An exoskeleton's 3 mm back plate is stiffened in front by a rail on each side, which ends too low. We need a part behind the plate that carries the bending on up toward the shoulder straps.

Heights count from the lowest joining screw. M4 screws at 0 and 80 mm come from behind, through this part and the plate, into the front rail, which ends at 90 mm. At 195 mm the plate has a countersunk M3 hole, open to the front. All lie on one vertical line.

A cover stands 7 mm from that line on one side and a battery 15 mm on the other. A battery lug crosses the line from 212 mm up. The bending moment is 25 N m at 80 mm and falls to nothing at the strap's anchor, at 225 mm.

Fifty a year, for both sides of the back.

The moment peaks at the screw at 80 mm, so the section is sized through that hole. A bar 12 mm wide and 10 mm deep keeps (12 - 4.5) × 10² / 6 = 125 mm³ there. With 25 N m that gives 200 MPa, even without help from the plate. 7075-T6 bears this with ample reserve.

At 12 mm wide, the bar stays 1 mm clear of the cover. It is 215 mm long, from 10 mm below the lowest screw to 205 mm, which leaves 7 mm to the battery lug.

The two lower holes are 4.5 mm clearance holes. The top one is an M3 thread, because its screw comes from the front. The bar is symmetrical about its line, so one piece serves both sides. It is milled from flat bar, with 3 mm corners, and anodised.

CAD program (build123d, mm):

```python
"""Upper rail. Carries the front rail on up to the shoulder straps, behind the back plate.
The lowest joining screw, from which the brief counts heights, is at z = 310; x = 0 is the plate's rear face."""

import math
from build123d import *

X = Vector(1, 0, 0)
Z = Vector(0, 0, 1)
CUT = Mode.SUBTRACT
CLEAR = {2: 2.4, 2.5: 2.9, 3: 3.4, 4: 4.5, 5: 5.5, 6: 6.6}
SPINE_SCREWS = (160, 230, 310, 390)
UPPER_W, UPPER_T, UPPER_Z, UPPER_SCREW_Z = 12, 10, (300, 515), 505


def trace(points, closed=False):
    """Lines through points (x, y) or (x, y, corner radius)."""
    spots, corners, edges = [Vector(p[0], p[1]) for p in points], [], []
    for k, p in enumerate(spots):
        if len(points[k]) == 2:
            corners.append((p, None, p))
            continue
        a, b, r = (spots[k - 1] - p).normalized(), (spots[(k + 1) % len(spots)] - p).normalized(), points[k][2]
        half = math.acos(a.dot(b)) / 2
        corners.append((p + a * r / math.tan(half), p + (a + b).normalized() * (r / math.sin(half) - r), p + b * r / math.tan(half)))
    for k, (start, middle, end) in enumerate(corners):
        if middle is not None:
            edges.append(Edge.make_three_point_arc(start, middle, end))
        if closed or k + 1 < len(corners):
            edges.append(Edge.make_line(end, corners[(k + 1) % len(corners)][0]))
    return edges


def outline(*points):
    return Face(Wire(trace(points, True)))


def oblong(x0, x1, y0, y1, r=0):
    return outline(*[(x, y, r) if r else (x, y) for x, y in ((x0, y0), (x1, y0), (x1, y1), (x0, y1))])


def front(face, x0, x1, mode=Mode.ADD):
    extrude(Plane.YZ.offset(x0) * face, x1 - x0, dir=X, mode=mode)


def lathe(profile, at=(0, 0, 0), along=Z, mode=Mode.ADD):
    """Revolves points (diameter, height) or (diameter, height, corner radius) about an axis."""
    place = Plane(at, z_dir=along).location
    revolve(place * (Plane.XZ * outline(*[(d / 2, *rest) for d, *rest in profile])), Axis(at, along), mode=mode)


def bore(at, along, d, depth, lead=0):
    lathe([(0, 0), *([(d + 2 * lead, 0)] if lead else []), (d, lead), (d, depth), (0, depth)], at, along, CUT)


with BuildPart() as rail:
    front(oblong(-UPPER_W / 2, UPPER_W / 2, *UPPER_Z, 3), -UPPER_T, 0)
    for z in SPINE_SCREWS[2:]:
        bore((0, 0, z), -X, CLEAR[4], UPPER_T)
    bore((0, 0, UPPER_SCREW_Z), -X, 3, UPPER_T)

result = rail.part
```
